- Selects the water's path in a pool-filter valve: one 60° sector open to the pump above, the three opposite joined below, two shut.
- Heights are from the housing's seat: rim 163 to 172 mm, hub 35 mm, pilot 20.2 × 14 mm.
- Underneath it carries a soft gasket up to height 4: 3 mm wide on circles of 167 and 25.8 mm, 6 mm wide on spokes at 90, 150, 210 and 270°. Water may squeeze it 0.4 mm further.
- Spring: 44 mm outside, 34 mm inside, seated at 43; 370 to 460 N.
- Cover: bore 24.3 to 24.7 mm from 77 to 98, for two O-rings 18 × 3.55. Its lower face ends a 4 mm lift.
- Handle: 8 mm cross pin at 114 along 90°, cheeks 24.4 mm apart at the pin and 24.2 at the stem's top; toward 0° a wall stands 8.5 mm from the pin's axis.
- Room: radius 89 mm; height 57 outside the spring.
- 3.5 bar from above, 6.4 kN. 20,000 a year.

Plate, hood and stem are one injection moulding in PP with 30% glass, so the pin's pull goes straight into the plate.

The window takes one sector. The hood, 48.5 mm high, spans three and shares the spring's seat with two ribs beside the window. The gasket's groove has walls that end 0.4 mm above the seat. Under pressure they land on rim and hub: 6,400 N on about 1,000 mm² is 6 MPa, and the soft gasket is spared.

The foot is hollow, 20.6 mm at its mouth, and slides on the pilot. A shoulder at 73 meets the cover after 4 mm.

Two slides mould the stem, so their seam would cross the seals. Journal and grooves therefore carry 0.3 mm of stock and are turned. Grooves of 18.5 mm give the O-rings about 15% squeeze. The cross hole is 8.2 mm, free on the pin.

CAD program (FreeCAD, mm):

```python
"""Valve plate. With stock: as moulded, before the stem's journal and glands are turned."""

import FreeCAD as App
import Part
from FreeCAD import Vector
from math import asin, cos, degrees, radians, sin, tan

WALL = 4
RIB = 3
WEB = 2
DRAFT = 0.5
SPRING_Z = 143
PIN_Z = 214
SEAT_Z = 100
GUIDE_Z = 177
WELL_Z = 198
STEM_SEAL_Z = (183.5, 190.5)
HOOD_H, POST_D = 48.5, 28
PLATE_R, PLATE_GAP, RIM_H, HOOD_TOP_R = 86.5, 2.5, 11, 48
STEM_D, STEM_FLATS, CORE_R, CORE_END = 24, 16, 6.4, 107.5
GROOVE_D, GROOVE_W, GROOVE_R, GROOVE_EDGE = 18.5, 4.8, 0.5, 0.2  # glands of the stem's O-rings ISO 3601
SPOKES, GASKET_R, GASKET_HUB_R = (90, 150, 210, 270), 83.5, 12.9
GASKET_W = 3
GASKET_H = 4
GATE_W = 6
TWIN = GASKET_W / 2
STOP_GAP = 0.4  # the water presses the plate down so much further; then the groove's walls bear on the seat
SHUT_OFF = GASKET_W / 2 + 1.1
LIFT = 4
SPRING_D = 44
WASHER_T = 2
PIN_D = 8
PIN_PLAY = 0.2  # in the stem

ORIGIN, Y, Z = Vector(0, 0, 0), Vector(0, 1, 0), Vector(0, 0, 1)


def outline(*corners):
    """A face on XZ through corners (a, b), or (a, b, radius) where rounded."""
    points = [Vector(c[0], 0, c[1]) for c in corners]
    stops = []
    for i, corner in enumerate(corners):
        point = points[i]
        if len(corner) < 3:
            stops.append([point])
            continue
        radius = corner[2]
        back = (points[i - 1] - point).normalize()
        ahead = (points[(i + 1) % len(points)] - point).normalize()
        half = back.getAngle(ahead) / 2
        middle = (back + ahead).normalize() * (radius / sin(half) - radius)
        reach = radius / tan(half)
        stops.append([point + back * reach, point + middle, point + ahead * reach])
    edges = []
    for before, stop in zip(stops[-1:] + stops[:-1], stops):
        edges.append(Part.LineSegment(before[-1], stop[0]).toShape())
        if len(stop) == 3:
            edges.append(Part.Arc(*stop).toShape())
    return Part.Face(Part.Wire(edges))


def turned(*corners):
    """An outline revolved about Z, with its seam on the -x side"""
    return outline(*corners).rotated(ORIGIN, Z, 180).revolve(ORIGIN, Z, 360)


def polar(r, angle):
    return Vector(r * cos(radians(angle)), r * sin(radians(angle)), 0)


def sector(inner, outer, start, end, inset, corner):
    """A sector of a ring, with its straight sides set in and its corners rounded."""
    middle = (start + end) / 2

    def rounding(r, centre_r, spoke, turn):
        """Three points of a corner's arc, from the straight side to the ring's arc"""
        centre = polar(centre_r, spoke + turn * degrees(asin((inset + corner) / centre_r)))
        to_side = polar(corner, spoke - turn * 90)
        to_arc = centre * (r / centre_r) - centre
        return centre + to_side, centre + (to_side + to_arc).normalize() * corner, centre + to_arc

    a = rounding(inner, inner + corner, start, 1)
    b = rounding(outer, outer - corner, start, 1)
    c = rounding(outer, outer - corner, end, -1)
    d = rounding(inner, inner + corner, end, -1)
    curves = [
        Part.LineSegment(a[0], b[0]),
        Part.Arc(b[0], b[1], b[2]),
        Part.Arc(b[2], polar(outer, middle), c[2]),
        Part.Arc(c[2], c[1], c[0]),
        Part.LineSegment(c[0], d[0]),
        Part.Arc(d[0], d[1], d[2]),
        Part.Arc(d[2], polar(inner, middle), a[2]),
        Part.Arc(a[2], a[1], a[0]),
    ]
    return Part.Wire([curve.toShape() for curve in curves])


def spider(width, z, height):
    """The gasket's plan, extruded from z: a rim, a hub ring and four spokes"""
    body = Part.makeCylinder(GASKET_R + width / 2, height)
    body = body.cut(Part.makeCylinder(GASKET_HUB_R - width / 2, height))
    for start, end in zip(SPOKES, (*SPOKES[1:], SPOKES[0] + 360)):
        opening = sector(GASKET_HUB_R + width / 2, GASKET_R - width / 2, start, end, TWIN + width / 2, 1)
        body = body.cut(Part.Face(opening).extrude(Vector(0, 0, height)))
    return body.translated(Vector(0, 0, z))


def beyond(x, z):
    """The space on the +x side of a drafted plane through (x, z)"""
    space = Part.makeBox(2 * PLATE_R, 4 * PLATE_R, 4 * PLATE_R, Vector(0, -2 * PLATE_R, -2 * PLATE_R))
    return space.rotated(ORIGIN, Y, DRAFT).translated(Vector(x, 0, z))


def hood_room():
    """The passage under the hood"""
    roof, pocket = SPRING_Z - SEAT_Z - RIB, SPRING_D / 2 + 0.5
    inner, outer = GASKET_HUB_R + SHUT_OFF, GASKET_R - SHUT_OFF
    room = turned((inner, 0), (outer, 0), (outer - 0.1, PLATE_GAP), (HOOD_TOP_R - 2.5, HOOD_H - WALL, 14),
                  (pocket + 6, HOOD_H - WALL, 3), (pocket + 2, roof, 3), (inner + 0.4, roof, 1))
    return room.common(beyond(TWIN + SHUT_OFF, 0))


stock = 0

top, seat, pin = PLATE_GAP + WALL, SPRING_Z - SEAT_Z, PIN_Z - SEAT_Z
post, stem, flat, pocket = POST_D / 2, STEM_D / 2, STEM_FLATS / 2, SPRING_D / 2 + 0.5
shoulder, neck = GUIDE_Z - LIFT - SEAT_Z, WELL_Z + WASHER_T - LIFT - SEAT_Z

# Hood over three sectors, with the spring's seat on top
plate = turned((0, top), (GASKET_R, top), (HOOD_TOP_R, HOOD_H, 18), (pocket + 0.5, HOOD_H, 1), (pocket, seat), (0, seat))
plate = plate.common(beyond(TWIN + SHUT_OFF - WALL, top))

# Rimmed disc, post and stem
plate = plate.fuse(
    turned((0, PLATE_GAP), (PLATE_R, PLATE_GAP), (PLATE_R - 0.1, RIM_H), (PLATE_R - WEB, RIM_H), (PLATE_R - WEB - 0.1, top),
           (post + 0.6, top), (post, shoulder), (stem, shoulder), (stem, pin + stem), (0, pin + stem))
)
if stock:
    plate = plate.fuse(Part.makeCylinder(stem + stock, neck - shoulder, Vector(0, 0, shoulder)))

# Two ribs flank the window and share the spring's seat with the hood
wedge = Part.Face(Part.makePolygon([
    Vector(stem, -WALL / 2, top),
    Vector(stem, WALL / 2, top),
    Vector(stem, RIB / 2, HOOD_H),
    Vector(stem, -RIB / 2, HOOD_H),
    Vector(stem, -WALL / 2, top),
])).extrude(Vector(PLATE_R, 0, 0))
rib = (
    outline((0, top), (PLATE_R - 1, top), (PLATE_R - 1, RIM_H - 1), (pocket + 2, HOOD_H, 1.5), (pocket + 0.5, HOOD_H),
            (pocket, seat), (0, seat))
    .translated(Vector(0, -WALL, 0))
    .extrude(Vector(0, 2 * WALL, 0))
    .common(wedge)
)
for angle in SPOKES[1:3]:
    plate = plate.fuse(rib.rotated(ORIGIN, Z, angle))

# The gasket's groove between two walls, with a gap for its gate; window and inside of the hood
plate = plate.fuse(spider(2 * (PLATE_R - GASKET_R), STOP_GAP, PLATE_GAP - STOP_GAP))
plate = plate.cut(spider(GASKET_W, 0, GASKET_H))
plate = plate.cut(
    Part.makeBox(2 * GASKET_W, GATE_W, 2 * GASKET_H, Vector(PLATE_R - GASKET_W, -GATE_W / 2, -GASKET_H))
)
window = [
    sector(GASKET_HUB_R + SHUT_OFF + taper, GASKET_R - SHUT_OFF - taper, *SPOKES[1:3], TWIN + SHUT_OFF + taper, 1 - taper)
    for taper in (0, top * tan(radians(1)))
]
plate = plate.cut(Part.makeLoft([window[0], window[1].translated(Vector(0, 0, top))], True, True))
plate = plate.cut(hood_room())

# Stem: blind core, seal grooves, flatted head and cross hole
plate = plate.cut(
    turned((0, 0), (GASKET_HUB_R - SHUT_OFF, 0), (post - 4.4, shoulder - 3), (CORE_R, shoulder + 2),
           (CORE_R - 0.3, CORE_END), (0, CORE_END))
)
floor, half = GROOVE_D / 2 + stock, GROOVE_W / 2 - stock
for z in STEM_SEAL_Z:
    low, high = z - SEAT_Z - half, z - SEAT_Z + half
    plate = plate.cut(
        turned((floor, low, GROOVE_R), (post + stock, low), (post + stock, high), (floor, high, GROOVE_R))
    )
groove_edges = [
    e for e in plate.Edges
    if isinstance(e.Curve, Part.Circle)
    and abs(e.Curve.Radius - stem - stock) < 0.001
    and shoulder + 1 < e.CenterOfMass.z < neck - 1
]
plate = plate.makeFillet(GROOVE_EDGE, groove_edges)
head = Part.Wire([
    Part.makePolygon([Vector(-post, -post, neck - 2), Vector(-flat, -post, neck + 4), Vector(-flat, -post, pin)]),
    Part.Arc(Vector(-flat, -post, pin), Vector(0, -post, pin + flat), Vector(flat, -post, pin)).toShape(),
    Part.makePolygon([
        Vector(flat, -post, pin),
        Vector(flat, -post, neck + 4),
        Vector(post, -post, neck - 2),
        Vector(post, -post, pin + post),
        Vector(-post, -post, pin + post),
        Vector(-post, -post, neck - 2),
    ]),
])
plate = plate.cut(Part.Face(head).extrude(Vector(0, 2 * post, 0)))
plate = plate.cut(Part.makeCylinder((PIN_D + PIN_PLAY) / 2, 2 * post, Vector(0, -post, pin), Y))

result = plate.removeSplitter()
Part.show(result)
```
